This half of a walking toy's foot faces the chassis and ties the foot to its drive. Measure from the ankle axis, x toward the toe, y to the left of it as seen from the mating half, depth from the seam.

At the ankle the mating half brings a 4 mm pin, 1.95 past the seam, drilled for a 2 mm tapping screw. A 2 mm thick link, centred on the seam with a 3.4 mm bar, swings on that pin from 165 to 275 degrees. Near the toe, at (28.5, -0.6), the mating half has a 1.5 mm peg, 2 mm long.

A drive lever's 4 mm pin passes through the foot at (11.9, -14.2). The parts on each side of it there leave 4.9 mm, centred on the seam. The toe stands 31 mm from the ankle and takes 13 N. Expect 400,000 a year and rough indoor play.

The toe load tries to turn the foot about its ankle. To hold it, the drive pin gives up to 13 x 31 / 18.5 = 22 N across the line between the two. That pin lies well to one side of the body of the foot, so a lug reaches out to it. The lug is 2 mm thick and about 12 wide at its root, and belongs wholly to this half, so the seam doesn't split it.

Its eye is a 7 mm hub with a 4.2 mm bore. The hub is 4.8 long and stands equally on both sides of the seam, which steadies the foot sideways in the 4.9 available.

The rest is an ABS moulding with 1.5 mm walls and a solid toe. At the ankle a socket takes the end of the mating pin, and a counterbore sinks the screw head to 3.2 from the seam. A 1.7 mm hole receives the toe peg. A fan-shaped notch clears the link.

The model, in CadQuery:

```python
"""Foot screw half B. The origin is on the ankle axis at the seam, with X toward the toe; the finished half lies at negative Z, toward the chassis."""

import math
import cadquery as cq

DRAFT = 1
FINE_DRAFT = 0.6
SMALL_WALL = 1.5
PLAY, END_PLAY = 0.2, 0.15  # on a pivot's diameter; beside an eye
THRUST_PLAY, LEAD_IN = 0.05, 0.3  # at a face that keeps a leg upright or a gear in mesh; chamfer of pins and bores
GROOVE_W, GROOVE_DEEP = 0.7, 0.4  # panel lines
CLEAR, HEAD_ROOM = 2.3, 4.2  # holes for 2 mm tapping screws
BOSS_D = 6.6
FOOT_LUG, FOOT_ANGLE, TOE = 18.5, 50, 31
THIGH_H = 8.5
FOOT_SPINE = [(-0.4, -0.5, 7.9), (5, -1.6, 6.7), (11, -2.7, 5), (18, -2.6, 3.8), (25, -1.5, 2.9), (TOE, 0, 2.1)]
FOOT_H, FOOT_TAPER, FOOT_BOSS = 6.7, 0.06, 7.5
FOOT_GILLS = [(5.2, -1.2, 4), (7.2, -1.6, 3)]  # x, y, length
LINK_T = 2
LINK_W = 3.4
EYE_D = 6.8
LINK_PIN = 4
HUB_LONG = 5.45
ROCKER_T = 3
LEG_SEAT = 3.2  # from the seam to the screw heads in thigh and foot
BESIDE = LINK_T / 2 + END_PLAY  # from the seam to the boss beside the link's eye
LUG_HUB = HUB_LONG - ROCKER_T - THRUST_PLAY


def polar(radius, angle):
    return cq.Vector(radius * math.cos(math.radians(angle)), radius * math.sin(math.radians(angle)), 0)


def heading(way):
    return math.degrees(math.atan2(way.y, way.x))


LUG_AT = polar(FOOT_LUG, -FOOT_ANGLE)
DOWEL_AT = cq.Vector(TOE - 2.5, -0.6, 0)


def slope(angle):
    return math.tan(math.radians(angle))


def pin(d, tip, root, draft=FINE_DRAFT, at=cq.Vector(0, 0, 0)):
    """A round post or hole along Z: d across at tip, and wider by the draft toward root."""
    long = abs(root - tip)
    way = cq.Plane(origin=(at.x, at.y, tip), xDir=(0.6, 0.8, 0), normal=(0, 0, root - tip))
    if draft:
        post = cq.Solid.makeCone(d / 2, d / 2 + long * slope(draft), long)
    else:
        post = cq.Solid.makeCylinder(d / 2, long)
    return post.moved(way.location)


def lead_in(d, at, way, size=LEAD_IN):
    """A chamfer at the mouth of a bore that opens toward +Z (1) or -Z (-1)."""
    return pin(d - 0.2, at - way * (size + 0.1), at, 45)


def fan(start, end, reach, half_width, height):
    """The room that a bar of this half width sweeps about the origin, as a notch in the seam."""
    first, last = polar(half_width, start - 90), polar(half_width, end + 90)
    rim = [first, first + polar(reach, start), polar(1.3 * reach, (start + end) / 2), last + polar(reach, end), last]
    return cq.Workplane("XY").workplane(offset=-0.5).polyline(rim).close().extrude(height + 0.5)


def pillow(spine, height, inset=0.0, taper=0.0):
    """A smooth half body on z = 0 round a spine of (x, y, radius); its height falls by taper along x."""
    middles = [cq.Vector(x, y, 0) for x, y, _ in spine]
    last = len(spine) - 1
    ways = [heading(middles[min(k + 1, last)] - middles[max(k - 1, 0)]) for k in range(len(spine))]
    spokes = [*((k, -90) for k in range(last + 1)), (last, -45), (last, 0), (last, 45), *((k, 90) for k in range(last, -1, -1)), (0, 135), (0, 180), (0, 225)]
    rim = [middles[k] + polar(spine[k][2] - 0.8, ways[k] + turn) for k, turn in spokes]
    knots = [0.0]
    for a, b in zip(rim, rim[1:] + rim[:1]):
        knots.append(knots[-1] + (b - a).Length)
    sections = []
    for t in (k / 6 for k in range(7)):
        weights = (1 - t) ** 3, 3 * t * (1 - t) ** 2, 3 * t * t * (1 - t), t**3
        wide, high = (sum(w * v for w, v in zip(weights, values)) for values in ((1, 0.97, 0.74, 0.3), (0, 0.58, 0.97, 1)))
        flat = [middles[k] + polar((spine[k][2] - inset) * wide, ways[k] + turn) for k, turn in spokes]
        points = [cq.Vector(p.x, p.y, high * (height - inset - taper * p.x)) for p in flat]
        sections.append(cq.Wire.assembleEdges([cq.Edge.makeSpline(points, periodic=True, parameters=knots)]))
    return cq.Workplane(obj=cq.Solid.makeLoft(sections))


def screw_seat(body, top):
    """In the screw half: a counterbore, and a socket for the end of the other half's pin."""
    return (
        body.cut(pin(HEAD_ROOM, LEG_SEAT, top + 0.1))
        .cut(lead_in(HEAD_ROOM, top, 1))
        .cut(pin(CLEAR, 0, LEG_SEAT + 0.1, 0))
        .cut(pin(LINK_PIN + PLAY, 0, BESIDE + 0.8, 0))
    )


gills = cq.Workplane("XY").workplane(offset=FOOT_H - 3)
for x, y, long in FOOT_GILLS:
    gills = gills.moveTo(x, y).slot2D(long, GROOVE_W + 0.2, 80)
gills = gills.extrude(4).cut(pillow(FOOT_SPINE, FOOT_H, GROOVE_DEEP, FOOT_TAPER))

# the lug for the drive lever's pin
lug = (
    cq.Workplane("XY")
    .polyline([(7.5, -5.5), LUG_AT + polar(3.2, 190), LUG_AT + polar(3.2, -15), (19.5, -4.5)])
    .close()
    .extrude(2, taper=DRAFT)
)

leg_room = pillow(FOOT_SPINE[:-1], FOOT_H, SMALL_WALL, FOOT_TAPER).cut(pin(BOSS_D - 0.3, BESIDE, THIGH_H))
foot_slot = fan(165, 275, 11, LINK_W / 2 + 0.3, BESIDE)

foot = (
    pillow(FOOT_SPINE, FOOT_H, taper=FOOT_TAPER)
    .cut(gills)
    .union(lug)
    .union(pin(EYE_D + 0.2, -LUG_HUB, LUG_HUB, 0, LUG_AT))
    .cut(pin(LINK_PIN + PLAY, -3, 3, 0, LUG_AT))
    .union(pin(BOSS_D - 0.3, FOOT_BOSS, FOOT_BOSS - 3.5, 2))
    .cut(leg_room)
    .cut(foot_slot)
)
foot = screw_seat(foot, FOOT_BOSS)
foot = foot.cut(pin(1.5 + PLAY, 0, 2.6, 0, DOWEL_AT))  # a dowel keeps the toes in line

result = foot.mirror("XY")
```
